Where a robot's wrist swings on its forearm, a lip seal keeps grease in the taper bearing on each side. The seal, 35 × 47 × 7 mm, needs a running surface on the fixed shaft, whose journal is 25.015 mm in diameter. The part fills the shaft between the forearm's end face and the bearing's inner ring, 24 mm further out, and locates that ring. The seal occupies 10 to 17 mm from the forearm's face and is pushed on from outside after this part is in place.

The wrist swings through about 100°, all day, in a dry and sometimes dusty press shop. Two per robot make 600 a year.

A lip that rubs back and forth over the same band soon wears a groove in soft steel. I turn the sleeve from C45, harden the track and grind it to 35 mm; the blackening is masked there.

The seal goes on over the sleeve's end, so the end is a cone that rises from 32 to 35 mm over 4 mm and opens the lip without cutting it. I put the same cone on both ends. The plain track between them still runs from 4 to 20 mm and covers the seal, and the fitter can't put the sleeve on the wrong way round.

The bore is 25.05 mm, which slides over the journal with 0.035 mm of play. The length of 24 mm sets the bearing's inner ring.

The part in CadQuery (millimetres):

```python
"""Wrist sleeve."""

import cadquery as cq

SEAL_NOSE = {35: (32, 4), 50: (46.4, 6)}  # DIN 3760: the lead-in of a shaft under a lip seal, diameter and length
TIP_HALF = 45
TAPER_BEARING = (25, 47, 15)  # 32005
WRIST_BEARING_Z = 84
SLEEVE_D = 35


def turned(profile):
    """A profile of (diameter, z), revolved."""
    points = [(d / 2, z) for d, z in profile]
    return cq.Workplane("XZ").polyline(points).close().revolve(360, (0, 0), (0, 1))


def seal_nose(d, z):
    """The cone that opens a seal's lip, from a shaft's end at z down to its track."""
    nose, long = SEAL_NOSE[d]
    return [(nose, z), (d, z - long)]


SLEEVE_BORE, SLEEVE_LONG = TAPER_BEARING[0] + 0.05, WRIST_BEARING_Z - TAPER_BEARING[2] - TIP_HALF
SLEEVE_END = [(SLEEVE_BORE, SLEEVE_LONG - 0.5), (SLEEVE_BORE + 1, SLEEVE_LONG), *seal_nose(SLEEVE_D, SLEEVE_LONG)]
WRIST_SLEEVE = SLEEVE_END + [(d, SLEEVE_LONG - z) for d, z in SLEEVE_END[::-1]]  # alike at both ends, so that it goes on either way round

result = turned(WRIST_SLEEVE)
```
